- The hard gripping piece of a three-jaw chuck. Three of them hold bars of 5 to 80 mm, rings by bores of 55 to 165 and, turned end for end, discs of 80 to 180.
- x runs outward from the nose, heights forward from the chuck's face; mm.
- Carrier jaw: 27 wide, 78 long; seat at height 5; tongue 7.94 wide, 3 high; keyway 12.70 wide, 4.3 deep, centred at x = 41; M10 threads 44.45 apart about that centre, 14.5 deep.
- The carrier's nose travels from radius 2 to 45, with the other jaws at 120° to it.
- Room: height 60; a 290 mm circle when wide open.
- Grip: up to 20 kN at the tip.
- Gripping faces must run true to the spindle.
- Coolant, chips and hard-edged work.
- 9,000 a year.

Three kinds of work in one piece lead to a stepped jaw, 80 mm long and reaching height 47. The nose takes bars. Two risers, 20.5 and 49.5 mm behind it, take rings from inside, from 49 to 189 mm. Reversed, the same risers close on discs from 69 to 213 mm.

A 12.66 mm cross key carries the grip into the keyway, and a 7.98 mm groove fits the tongue. The screw holes lie evenly about the key, so the jaw bolts on either way round. The counterbores seat at heights 24 and 14, so the 10 mm heads stand no higher than the steps.

The nose is bevelled to a 120° point with a 5.5 mm land, so three jaws close on a 4 mm bar. Vee serrations cross the nose and tail, and the risers are grooved.

It is forged in 16MnCr5, milled and case-hardened. Nose, risers and the 1 mm raised seats are ground in the assembled chuck, which makes them true. That holds only while each jaw goes back on the carrier it was ground on, and unmarked, the three can't be told apart once they are off to be turned round. So before hardening, each is stamped on one flank, above the cross key, with its carrier's number, 1 to 3, in 3 mm figures: 3,000 of each a year. The chuck shows the same number as one to three dots in the floor of each carrier's slot, near the rim, in sight when the carriers are wound right in.

The model, in CadQuery:

```python
"""Top jaw."""

from math import radians, tan
import cadquery as cq

EDGE = 0.5  # edge break
CLEAR_D, CBORE_D = 11, 17
JAW_W, BEVEL_ANGLE, NOSE_BEVEL, TAIL_BEVEL = 27, 30, 6, 5.5
MASTER_BACK = 26
JOINT = 5
RELIEF_W, RELIEF_DEPTH = 2.5, 0.8  # run-outs for the grinding wheel
TOP_L, TOP_H = 80, 47
TRUING_R, NOSE_STOCK, BACK_TAPER = 18, 0.3, 0.08  # unloaded, the tips stand in by the taper and grip first
RISER_CENTRE, SEAT_CENTRE, SEAT_W, SEAT_H = -TRUING_R, 100, 12, 1  # each step carries a raised seat
STEPS = ((38.5, 35.5, 64.5), (67.5, 24, 34.5))  # riser's radius, step's height, seat's inner radius
SERRATION_PITCH, SERRATION_DEPTH = 5.5, 1.3
NOSE_SERRATIONS = [14.5 + i * SERRATION_PITCH for i in range(6)]
TAIL_SERRATIONS = NOSE_SERRATIONS[:2]
RISER_GROOVES = (1.5, 6.5)  # above the step
NOTCH_L, NOTCH_TOP = 2, 10
KEY_X = 41
KEY_W = 12.66
KEY_H = 3
GROOVE_W = 7.98
GROOVE_DEPTH = 4
JAW_SCREW_SPACING = 44.45
JAW_SCREW_X = (KEY_X - JAW_SCREW_SPACING / 2, KEY_X + JAW_SCREW_SPACING / 2)
JAW_SCREW_SEATS = (24, 14)


def jaw_outline(length, tail_bevel=0):
    side, slope = JAW_W / 2, tan(radians(BEVEL_ANGLE))
    half = [(-NOSE_STOCK, side - (NOSE_BEVEL + NOSE_STOCK) / slope), (NOSE_BEVEL, side), (length - tail_bevel, side)]
    if tail_bevel:
        half.append((length, side - tail_bevel / slope))
    return [(x, -y) for x, y in half] + half[::-1]


def section(points):
    """A closed profile in the XZ plane."""
    return cq.Workplane("XZ").polyline(points).close()


def serrations(x, heights):
    """Vee grooves across a jaw's end."""
    return (
        cq.Workplane("XZ")
        .pushPoints([(x + EDGE if x else -EDGE, z) for z in heights])
        .polygon(4, 2 * (SERRATION_DEPTH + EDGE))
        .extrude(JAW_W / 2, both=True)
    )


def nose_bore():
    """The bore that is ground through the noses of all six jaws."""
    return cq.Workplane(
        obj=cq.Solid.makeCone(
            TRUING_R + BACK_TAPER, TRUING_R, TOP_H + MASTER_BACK, pnt=cq.Vector(RISER_CENTRE, 0, -MASTER_BACK)
        )
    )


jaw = (
    cq.Workplane("XY", origin=(0, 0, JOINT))
    .polyline(jaw_outline(TOP_L, TAIL_BEVEL))
    .close()
    .extrude(TOP_H - JOINT)
    .faces(">Z")
    .edges()
    .chamfer(EDGE)
    .cut(nose_bore())
)

# Steps with curved, grooved risers
for radius, height, _ in STEPS:
    x, riser = RISER_CENTRE + radius, []
    for z in (height + rise for rise in RISER_GROOVES):
        riser += [(x, z), (x - SERRATION_DEPTH, z), (x, z + SERRATION_DEPTH)]
    step = section([(x, height), *riser, (x, TOP_H), (2 * TOP_L, TOP_H), (2 * TOP_L, height)])
    jaw = jaw.cut(step.revolve(360, (RISER_CENTRE, 0), (RISER_CENTRE, 1)))

# Seats, curved about the chuck's axis when the jaw is reversed
for _, height, seat_r in STEPS:
    ring = (
        cq.Workplane("XY", origin=(SEAT_CENTRE, 0, height))
        .circle(seat_r + SEAT_W)
        .extrude(SEAT_H)
        .cut(cq.Workplane(obj=cq.Solid.makeCone(seat_r - SEAT_H, seat_r, SEAT_H, pnt=cq.Vector(SEAT_CENTRE, 0, height))))
    )
    seat = (
        cq.Workplane("XY", origin=(0, 0, height))
        .polyline(jaw_outline(TOP_L, TAIL_BEVEL))
        .close()
        .extrude(SEAT_H)
        .intersect(ring)
    )
    jaw = jaw.union(seat)

jaw = jaw.cut(serrations(0, NOSE_SERRATIONS)).cut(serrations(TOP_L, TAIL_SERRATIONS))

# Cross key, groove, and a notch where the groove leaves each end
key_plane = cq.Plane(origin=(KEY_X, 0, JOINT))
jaw = (
    jaw.union(cq.Workplane(key_plane).workplane(offset=-KEY_H).box(KEY_W, JAW_W, KEY_H, centered=(True, True, False)))
    .cut(cq.Workplane(key_plane).rarray(KEY_W + RELIEF_W, 1, 2, 1).box(RELIEF_W, JAW_W, 2 * RELIEF_DEPTH))
    .cut(cq.Workplane(key_plane).box(2 * TOP_L, GROOVE_W, 2 * GROOVE_DEPTH))
    .cut(
        cq.Workplane("XY")
        .pushPoints([(0, 0), (TOP_L, 0)])
        .box(2 * NOTCH_L, JAW_W, NOTCH_TOP, centered=(True, True, False))
    )
)

for x, seat in zip(JAW_SCREW_X, JAW_SCREW_SEATS):
    jaw = (
        jaw.copyWorkplane(cq.Workplane("XY", origin=(0, 0, TOP_H)))
        .pushPoints([(x, 0)])
        .cboreHole(CLEAR_D, CBORE_D, TOP_H - seat)
    )

# One model serves all three jaws; the carrier's number is stamped on a flank before hardening
result = jaw
```
